This carriage slides 25 vertically and carries a swinging brush arm with its drive, about 1.5 kg in all. Datum: the arm's axis and the carriage's top face.

- Bearing housing: pilot 39.96, four M4 on a 36 square.
- NEMA 17 stepper on top, at x 58.6, with 3 of belt adjustment.
- Pressed stop pin of 6 at (−26, −7.2); M8 × 1 sensor at (−32, 0).
- Two rods of 10 at (−10, −44) and (70, −44), with bought bushes 10 × 14 × 25. Springs push up under them.
- Air cylinder below at (30, −44), M6, pulling down with up to 130 N; an M5 stop screw at (43, −44).
- With the carriage down, a level screw's 3 mm tip at y −68, 5.5 below the top face, is the depth stop. It points to +x and moves from x 24.5 to 31.5; the 5.5 holds with the tip at x 25.5. Each millimetre must lift the carriage by one.

A mis-set brush can push up with 70 N, 102 from the cylinder. Dry; 40 a year.

The pilot and both bush seats must be parallel, or the arm tilts and the slide binds. So the carriage is one piece of 6061, with those bores milled in one set-up.

Most of it is a plate 10 thick. Only round the rods does it deepen to 25, to hold the bushes over their whole length. That length matters when the brush is mis-set: 70 N × 102 mm, shared by two bushes with about 17 between their loaded ends, is some 210 N at each end.

The cylinder pulls on the line between the rods, midway, so it adds no tilt of its own until the carriage meets its stop. Its hole is 7 for an M6 screw, which lets the piston rod find its line.

An ear reaches out to the depth screw. Its underside has a 45 degree ramp, 9.5 high, so a millimetre of screw travel gives a millimetre of lift. Slots under the stepper give the belt's adjustment.

The part in FreeCAD (millimetres):

```python
"""Lift carriage."""

import FreeCAD as App
import Part
from FreeCAD import Vector
from math import cos, pi, radians, sin, sqrt

UP = Vector(0, 0, 1)
DOWN = Vector(0, 0, -1)
PLATE_T = 10
PIVOT_BELT = (2, 6, 100, 60, 20)  # GT2
PIVOT_HOUSING_D = 40
PIVOT_SCREWS = 36
SENSOR_R = 32
STOP_D, STOP_R, STOP_ANGLE = 6, 27, 15.5  # at each end of the swing a finger on the arm's shaft, under the plate, stands at this angle from the stop pin, with half a degree to spare
STOP_AT = (-STOP_R * cos(radians(STOP_ANGLE)), -STOP_R * sin(radians(STOP_ANGLE)))
STEPPER_HOLES = 31  # NEMA 17
PRESS = 0.02  # interference of pins and bearing rings in aluminium
CARRIAGE_BOSS = 25
BUSH_D = 14
ROD_SIDE = -44
ROD_PLACES = (-10, 70)
CYLINDER_PLACE = 30
ROD_LAND = 12
DEPTH_STOP = (CYLINDER_PLACE + 13, ROD_SIDE)
RAMP_AT, RAMP_H, RAMP_RUN, EAR = (22, -68), 9.5, 4, (18, 12)  # the carriage's ear, so wide and reaching so far past the setting screw, has a ramp of 45 degrees
METRIC = {2: (0.4, 2.4, 3.8, 1.5, 4, 1.6), 3: (0.5, 3.4, 5.5, 2.5, 5.5, 2.4), 4: (0.7, 4.5, 7, 3, 7, 3.2), 5: (0.8, 5.5, 8.5, 4, 8, 4.7),
          6: (1, 6.6, 10, 5, 10, 5.2), 8: (1.25, 9, 13, 6, 13, 6.8)}


def grid(dx, dy, at=(0, 0)):
    return [(at[0] + i * dx / 2, at[1] + j * dy / 2) for i in (-1, 1) for j in (-1, 1)]


def disc(d, z0, z1, at=((0, 0),)):
    return [Part.makeCylinder(d / 2, z1 - z0, Vector(x, y, z0)) for x, y in at]


def block(x0, x1, y0, y1, z0, z1):
    return Part.makeBox(x1 - x0, y1 - y0, z1 - z0, Vector(x0, y0, z0))


def lead_in(d, size, way, *mouths):
    """Widens the mouths of holes by size a side."""
    return [Part.makeCone(d / 2 + size, d / 2, size, Vector(*mouth), way) for mouth in mouths]


def pad(w, h, z0, z1, at=((0, 0),)):
    """Obround prisms, w long and h wide."""
    pads = []
    r, a = h / 2, (w - h) / 2
    for x, y in at:
        p1, p2 = Vector(x - a, y - r, z0), Vector(x + a, y - r, z0)
        p3, p4 = Vector(x + a, y + r, z0), Vector(x - a, y + r, z0)
        outline = Part.Wire([
            Part.LineSegment(p1, p2).toShape(),
            Part.Arc(p2, Vector(x + a + r, y, z0), p3).toShape(),
            Part.LineSegment(p3, p4).toShape(),
            Part.Arc(p4, Vector(x - a - r, y, z0), p1).toShape(),
        ])
        pads.append(Part.Face(outline).extrude(Vector(0, 0, z1 - z0)))
    return pads


def prism(corners, along):
    points = [Vector(*corner) for corner in corners]
    return Part.Face(Part.makePolygon(points + points[:1])).extrude(along)


def belt_centres(belt):
    pitch, _, teeth, driven, driving = belt
    spare = pitch * (teeth - (driven + driving) / 2) / 4
    return spare + sqrt(spare ** 2 - (pitch * (driven - driving) / pi) ** 2 / 8)


PIVOT_CENTRES = belt_centres(PIVOT_BELT)

RODS = [(x, ROD_SIDE) for x in ROD_PLACES]


def pivot_seats():
    """The holes for a pivot's housing, stepper, stop pin and sensor, in a plate whose top is z = 0."""
    seats = disc(PIVOT_HOUSING_D, -PLATE_T, 0)
    seats += disc(4, -PLATE_T, 0, grid(PIVOT_SCREWS, PIVOT_SCREWS))
    seats += disc(STOP_D - PRESS, -PLATE_T, 0, [STOP_AT])
    seats += disc(8, -PLATE_T, 0, [(-SENSOR_R, 0)])
    seats += pad(26, 23, -PLATE_T, 0, [(PIVOT_CENTRES, 0)])  # slots tension the belt
    seats += pad(6.5, 3.5, -PLATE_T, 0, grid(STEPPER_HOLES, STEPPER_HOLES, (PIVOT_CENTRES, 0)))
    return seats


(first, second), edge, (ramp, screw) = ROD_PLACES, ROD_SIDE - ROD_LAND, RAMP_AT
ear = [(ramp, edge), (ramp, screw - EAR[1]), (ramp + EAR[0], screw - EAR[1]), (ramp + EAR[0], edge)]
outline = [(first - ROD_LAND, edge), *ear, (second + ROD_LAND, edge), (second + ROD_LAND, 27), (-16, 27), (-42, 9), (-42, -14)]
carriage = prism([(x, y, -CARRIAGE_BOSS) for x, y in outline], Vector(0, 0, CARRIAGE_BOSS))
carriage = carriage.makeFillet(6.5, [e for e in carriage.Edges if e.BoundBox.ZLength > 1])

carriage = carriage.cut(block(-50, 90, ROD_SIDE + ROD_LAND, 30, -CARRIAGE_BOSS, -PLATE_T))
carriage = carriage.cut(block(first + ROD_LAND, second - ROD_LAND, screw - EAR[1], 0, -CARRIAGE_BOSS, -PLATE_T))
carriage = carriage.removeSplitter()

start = screw + RAMP_RUN
carriage = carriage.cut(prism([(ramp - RAMP_H, start, -PLATE_T), (ramp + RAMP_H, start, -PLATE_T), (ramp, start, RAMP_H - PLATE_T)],
                              Vector(0, -RAMP_RUN - EAR[1], 0)))
carriage = carriage.cut(lead_in(0, RAMP_H, UP, (ramp, start, -PLATE_T))[0])  # the cutter runs out

holes = pivot_seats()
holes += disc(BUSH_D, -CARRIAGE_BOSS, 0, RODS)
holes += lead_in(BUSH_D, 0.5, DOWN, *[(x, y, 0) for x, y in RODS])
holes += disc(METRIC[6][1] + 0.4, -PLATE_T, 0, [(CYLINDER_PLACE, ROD_SIDE)])
holes += disc(5, -PLATE_T, 0, [DEPTH_STOP])
for hole in holes:
    carriage = carriage.cut(hole)

result = carriage.removeSplitter()
Part.show(result)
```
